- Front closure of a firefighting robot's cover. It carries the lamps and two sensors, and is removed to reach the fuses behind it.
- It lies on a flat frame 474 mm wide. The frame's sides rise 109 mm, then slope in to a top edge 232 mm wide at 131 mm. Its opening is 436 mm wide and 68 mm high, centred at x 0, height 61; lamps, sensors and their nuts pass through it.
- Datum: middle of the lower edge; x to the robot's right, heights upward.
- Fixing screws M6 at x −187, 0 and 187, height 18.
- At height 61: lamps with M56 barrels at x ±182, a range sensor M30 at x −62, a heat sensor M16 at x 60. All clamp with nuts from behind.
- An alarm sounder, 60 wide and 84 high, stands behind the middle and must be heard.
- Spray, heat and light knocks. 100 a year.

Lamps and sensors should come away with the panel, so all their holes are in this one piece and nothing is fixed to the frame behind. It is a flat blank of 2 mm DC01, laser cut and powder coated. The frame already stiffens it, so it needs no folds, and at 100 a year it needs no tool.

The outline follows the frame's edge. Each round hole is 0.5 mm larger than its barrel, so units drop in after coating. The lamp holes leave 27 mm of sheet to the side edges. The three fixing holes are 6.6 mm for M6.

In front of the sounder I cut nine upright slots, 3.5 mm wide at 7 mm pitch. Together they span 59.5 mm, the sounder's width. Their lengths alternate between 38 and 24 mm, and the 3.5 mm bars between them keep stones out.

CAD program (CadQuery, mm):

```python
"""Nose panel, in the robot's coordinates: y forward, z up. The brief's datum, the middle of the lower edge, is at y = 501, z = 336, on the rear face."""

import cadquery as cq

PANEL_THREAD = 30
LAMP_THREAD = 56
GLAND_THREAD = 16
COVER_SCREW_Z = 354
NOSE_SCREWS_X = (-187, 0, 187)
SHEET = 2
COVER_HALF = 237
COVER_NOSE = 501
COVER_HEM = 336
LAMP_X, LAMP_Z, RANGER_X, HEAT_SENSOR_X = 182, 397, -62, 60

NOSE_CORNER, NOSE_RIDGE = (COVER_HALF, 445), (116, 467)
NOSE_HEM = (COVER_HALF, COVER_HEM)


def across(*half):
    """A facet that is symmetric about the middle, from the corners of its right half."""
    return [*half, *[(-x, z) for x, z in half[::-1]]]


nose = (
    cq.Workplane("XZ", origin=(0, COVER_NOSE, 0))
    .polyline(across(NOSE_HEM, NOSE_CORNER, NOSE_RIDGE))
    .close()
    .extrude(-SHEET)
)

for x, d in ((LAMP_X, LAMP_THREAD), (-LAMP_X, LAMP_THREAD), (RANGER_X, PANEL_THREAD), (HEAT_SENSOR_X, GLAND_THREAD)):
    nose = nose.pushPoints([(x, LAMP_Z)]).circle(d / 2 + 0.25).cutBlind(-SHEET)

nose = nose.pushPoints([(x, COVER_SCREW_Z) for x in NOSE_SCREWS_X]).circle(6.6 / 2).cutBlind(-SHEET)

for k in range(-4, 5):
    nose = nose.pushPoints([(7 * k, LAMP_Z)]).slot2D(38 if k % 2 else 24, 3.5, 90).cutBlind(-SHEET)

result = nose
```
